A trombone is tuned by drawing its rear bow out on two parallel legs. This part is the larger leg. Take the face where its ferrule meets its socket, with the slide home, as zero.

- Behind zero: it is soldered in a ferrule of 19.05 mm bore, and meets the end of the bow 24 mm back.
- Ahead of zero: it slides, greased, in a socket of 19.05 mm bore. The bell's tail blocks that bore at 68 mm.
- Travel is 40 mm, with at least 20 mm still held.
- The air passage on either side is 18.1 mm.
- The second leg, 118 mm away, reaches 63 mm into its own socket. Players must be able to start the two by hand.
- A side force of about 20 N at the tip provides the friction that holds the setting.

Volume: 3,000 a year.

The fit comes first. The leg is ground to 19.01 mm, 0.04 mm under its socket: room for a film of grease, but little for air.

Its length is 90 mm. Of that, 24 mm is soldered in the ferrule and 66 mm stands free, which stops 2 mm short of the bell's tail. Drawn out 40 mm, it still has 26 mm in the socket. It also reaches 3 mm further than its neighbour, so the player starts one leg and then the other. A lead-in at the tip, 0.15 mm deep over 1.5 mm, helps it find the bore.

The tube is drawn C260 brass with a 0.38 mm wall. Its 18.25 mm bore nearly matches the passage, with a step of less than 0.1 mm a side at the bow. Between the tip and the bell's tail the air meets the socket's own bore, 0.4 mm a side wider, for 2 mm with the slide home and 42 mm with it fully drawn. The side force bends it little: 20 N × 66 mm on 102 mm³ is 13 MPa.

The part in FreeCAD (millimetres):

```python
"""Large tuning leg. z = 0 is its soldered end, 24 mm behind the brief's zero; the tip points to +z."""

import FreeCAD as App
import Part
from FreeCAD import Vector

INCH = 25.4
LEAD_IN, LEAD_IN_L = 0.15, 1.5  # depth a side and length, at the leg's tip
LARGE_D = 3 / 4 * INCH
LEG_PLAY = 0.04
TUBE_WALL = 0.4
LARGE_LEG_L = 90


def tipped_tube(d, wall, length):
    """The tube with a lead-in on its upper end."""
    r = d / 2
    profile = Part.makePolygon([
        Vector(r - wall, 0, 0),
        Vector(r, 0, 0),
        Vector(r, 0, length - LEAD_IN_L),
        Vector(r - LEAD_IN, 0, length),
        Vector(r - wall, 0, length),
        Vector(r - wall, 0, 0),
    ])
    return Part.Face(profile).revolve(Vector(0, 0, 0), Vector(0, 0, 1), 360)


d = LARGE_D
length = LARGE_LEG_L

result = tipped_tube(d - LEG_PLAY, TUBE_WALL - LEG_PLAY / 2, length)
Part.show(result)
```
